- Filler for the lower half of a short wing panel on a drone. It keeps a thin skin in shape and beds two spars.
- Datum: the wing root's leading edge; x aft, y out from the centreline, z up from the chord plane.
- Skin: 0.8 mm thick, below. Section 13 per cent thick with 2 per cent camber at mid-chord and a trailing edge of 1.9 mm; chord 250 mm at y 90 and 235 mm at y 356, with the leading edge at x 0 and x -3.3.
- Ends: tongues of the neighbouring fairings fill the panel up to y 100 and from y 346.
- Spars: tubes of 22 mm at x 56 and 10 mm at x 150, both centred at z 3.5, running right through.
- Above: a second filler meets this one on the chord plane and takes all wiring.
- Load: 0.9 kPa of air pressure on the skin.
- Quantity: 150 a year. As light as possible.

Air pressure of 0.9 kPa asks almost nothing of a solid filler, so mass decides: rigid foam, routed from sheet.

The lower face follows the wing section 0.95 mm inside, for the skin and 0.15 mm of glue. The upper face is flat at the chord plane, so the block lies flat on the router's table while its curved side is cut.

The spars' axes lie 3.5 mm above that plane, so this half holds less than half of each tube. The grooves have radii of 11.15 and 5.15 mm and are 7.6 and 1.6 mm deep. They are open from above, and the tubes simply lie in them. Under the larger one 3 to 4 mm of foam remains.

Foam tapering to nothing would crumble. So the nose starts where the block is 1 mm thick, and the tail stops at 85 per cent of the chord. The length, 245 mm, leaves half a millimetre to each tongue.

CAD program (build123d, mm):

```python
"""Right inner bottom core."""

import math
from functools import cache
from build123d import *

FORMED_SEAM = 0.08
BOND = 0.15
GAP = 0.3
WING_FOIL = (0.13, 0.02, 0.95)  # thickness, camber, half the trailing edge
ROOT_Y, PYLON_Y, BREAK_Y, TIP_Y = 90, 356, 408, 1100
WING_ROWS = [(ROOT_Y, 0, 250, 0), (BREAK_Y, -4, 232, 0), (TIP_Y, -15, 140, 0)]
SKIN, SPIGOT, ROOT_FLANGE = 0.8, 10, 3
CORE = SKIN + BOND
SPAR_X, SPAR_Z, REAR_SPAR_X = 56, 3.5, 150
SPAR_D, JOINER_D, OUTER_SPAR_D, REAR_SPAR_D = 22, 20, 10, 10
JOINER_Y = (248, 606)
WING_PIN_Y = (384, 434)
WING_PIN_D = 8
RIB_T, CORE_END, CORE_LAND, GROOVE_R = 3, 0.85, 1, 4
DUCT_X = 105
NOSE_DUCT_X = 22
WIRE_WAYS = {  # in the top cores: width, depth, and the points of the middle line
    "servo": (12, 9, [(DUCT_X, 412), (79, 722)]), "over the spar": (4, 12.5, [(86, 660), (40, 684)]),
    "lamp": (4, 4, [(40, 684), (NOSE_DUCT_X, 708), (NOSE_DUCT_X, 1000), (NOSE_DUCT_X + 4, 1095)]),
}
AILERON_Y, AILERON_X, AILERON_Z = (724, 1099), (136, 90), 2.4
AILERON_SWEEP = math.degrees(math.atan2(AILERON_X[0] - AILERON_X[1], AILERON_Y[1] - AILERON_Y[0]))
AILERON = Pos(AILERON_X[0], AILERON_Y[0], AILERON_Z) * Rot(0, 0, AILERON_SWEEP)
SERVO_RIB_Y = (712, 722)
KNUCKLE = 8


def curve(points, tangents=None):
    return Edge.make_spline([Vector(p) for p in points], tangents, parameters=list(range(len(points))), scale=not tangents)


def closed(*edges):
    """A wire through the edges, with straight lines across the gaps between them."""
    gaps = [(a @ 1, b @ 0) for a, b in zip(edges, edges[1:] + edges[:1])]
    return Wire([e for edge, (p, q) in zip(edges, gaps) for e in [edge] + [Edge.make_line(p, q) for _ in range((p - q).length > 1e-6)]])


def foil_height(chord, foil, s, side):
    thick, camber, edge = foil
    half = 5 * thick * chord * (0.2969 * math.sqrt(s) - 0.126 * s - 0.3516 * s ** 2 + 0.2843 * s ** 3 - 0.1036 * s ** 4) + edge * s
    return 4 * camber * chord * s * (1 - s) + side * half


def foil_points(row, foil, side, inset=0, start=0, end=1):
    """One side of a four-digit aerofoil, from nose to tail, between two shares of its chord."""
    y, lead, chord, rise = row
    steps, points = 14, []
    for k in range(steps + 1):
        s = (math.sqrt(start) + (math.sqrt(end) - math.sqrt(start)) * k / steps) ** 2
        z = foil_height(chord, foil, s, side)
        slope = math.atan2(side * (foil_height(chord, foil, s + 1e-6, side) - z), 1e-6 * chord) if s else math.pi / 2
        points.append((lead + s * chord + inset * math.sin(slope) * (k < steps), y, rise + z - side * inset * math.cos(slope)))
    return points


def row_at(rows, y):
    a, b = next((pair for pair in zip(rows, rows[1:]) if y <= pair[1][0]), rows[-2:])
    return tuple(p + (q - p) * (y - a[0]) / (b[0] - a[0]) for p, q in zip(a, b))


def wing_rows(*ys):
    return [row_at(WING_ROWS, y) for y in ys]


def rounded_face(points):
    """A face in XY from x, y, corner radius."""
    face = Face(Wire.make_polygon([p[:2] for p in points]))
    for x, y, r in points:
        if r:
            face = face.fillet_2d(r, [face.vertices().sort_by_distance((x, y, 0))[0]])
    return face


def hinge_station(row, foil, x, z=0):
    """y, hinge x, hinge z, nose radius, trailing edge."""
    y, lead, chord, _ = row
    s = (x - lead) / chord
    return y, x, z, (foil_height(chord, foil, s, 1) - foil_height(chord, foil, s, -1)) / 2 - 0.1, lead + chord


def between(a, b, y):
    return row_at([a, b], y)


AILERON_ENDS = [hinge_station(row, WING_FOIL, x, AILERON_Z) for row, x in zip(wing_rows(*AILERON_Y), AILERON_X)]
AILERON_LENGTH = math.hypot(AILERON_Y[1] - AILERON_Y[0], AILERON_X[1] - AILERON_X[0])
AILERON_PIN = (round((BREAK_Y + 0.5 - AILERON_Y[0]) / math.cos(math.radians(AILERON_SWEEP))), round(AILERON_LENGTH + KNUCKLE - 1))  # along the hinge


def web_front(y):
    """x of the aileron web's front face."""
    station = between(*AILERON_ENDS, y)
    return station[1] - station[3] - 1.2 - RIB_T


CORE_Y = {"inner": (ROOT_Y + SPIGOT + 0.5, PYLON_Y - SPIGOT - 0.5), "outer": (BREAK_Y + ROOT_FLANGE + SPIGOT + 1, TIP_Y - SPIGOT - 0.5)}
CORE_GROOVES = {  # x, diameter, and the y where it ends
    "inner": [(SPAR_X, SPAR_D, PYLON_Y), (REAR_SPAR_X, REAR_SPAR_D, PYLON_Y)],
    "outer": [(SPAR_X, JOINER_D, JOINER_Y[1] + GROOVE_R + 1), (SPAR_X, OUTER_SPAR_D, TIP_Y), (REAR_SPAR_X, WING_PIN_D, WING_PIN_Y[1] + GROOVE_R + 1)],
}
SERVO_NOTCH = (SPAR_X - 9.5, SERVO_RIB_Y[0] - GAP, 773)  # the outer cores clear the servo rib aft of x, from y to y


def core_start(row, face):
    """The share of the chord where a core has the thickness of its blunt nose."""
    shares = (k / 10000 for k in range(1, 500))
    return next(s for s in shares if face * foil_points(row, WING_FOIL, face, CORE, s)[0][2] > CORE_LAND + FORMED_SEAM)


def core_section(y, face):
    row = row_at(WING_ROWS, y)
    return curve(foil_points(row, WING_FOIL, face, CORE, core_start(row, face), CORE_END))


def core_plan(panel, face):
    """A core's outline: x, y, corner radius."""
    (y0, y1), (x, n0, n1) = CORE_Y[panel], SERVO_NOTCH
    (nose0, tail0), (nose1, tail1) = ([(core_section(y, face) @ t).X for t in (0, 1)] for y in (y0, y1))
    if panel == "inner":
        return [(nose0, y0, 0), (tail0, y0, 0), (tail1, y1, 0), (nose1, y1, 0)]
    aft = [(tail0 + (tail1 - tail0) * (n0 - y0) / (y1 - y0), n0, 0), (x, n0, GROOVE_R), (x, n1, GROOVE_R), *[(web_front(y) - BOND, y, 0) for y in (n1, y1)]]
    return [(nose0, y0, 0), (tail0, y0, 0), *aft, (nose1, y1, 0)]


def core_slots(panel):
    """The straight slots in a top core: width, depth, from, to."""
    if panel == "inner":
        return [(12, 8, (DUCT_X + x, ROOT_Y), (DUCT_X + x, PYLON_Y)) for x in (-16, -5, 5, 16)]
    pin = [tuple((AILERON * Pos(0, y)).position)[:2] for y in (AILERON_PIN[0], 0)]
    return [(4, 4.5, *pin)] + [(width, depth, a, b) for width, depth, points in WIRE_WAYS.values() for a, b in zip(points, points[1:])]


def core_groove(x, d, y_end, face):
    """A tube's bed, as a ball cutter leaves it."""
    r = d / 2 + BOND
    with BuildPart() as groove:
        with BuildSketch(Plane.XZ):
            with Locations((x, SPAR_Z - 20 * face)):
                SlotCenterToCenter(40, 2 * r, rotation=90)
        extrude(amount=-y_end)
        fillet(groove.faces().sort_by(Axis.Y)[-1].edges(), GROOVE_R)
    return groove.part


@cache
def foam_core(panel, face):
    """Rigid PMI foam that fills the upper (face 1) or lower (-1) half of a right panel. It carries skins and seams, and beds the spars."""
    sections = [core_section(y, face) for y in CORE_Y[panel]]
    wires = [closed(top, Edge.make_line(*[((top @ t).X, (top @ t).Y, face * FORMED_SEAM) for t in (1, 0)])) for top in sections]
    with BuildPart() as core:
        add(Solid.make_loft(wires, True))
        if panel == "outer":
            extrude(rounded_face([(300, SERVO_NOTCH[1], 0), *core_plan(panel, face)[3:6], (web_front(TIP_Y) - BOND, TIP_Y, 0), (300, TIP_Y, 0)]), amount=30, both=True, mode=Mode.SUBTRACT)
        for groove in CORE_GROOVES[panel]:
            add(core_groove(*groove, face), mode=Mode.SUBTRACT)
        for width, depth, a, b in core_slots(panel) * (face > 0):
            with BuildSketch():
                SlotCenterPoint((Vector(a) + Vector(b)) / 2, b, width)
            extrude(amount=depth, mode=Mode.SUBTRACT)
    return core.part


result = foam_core('inner', -1)
```
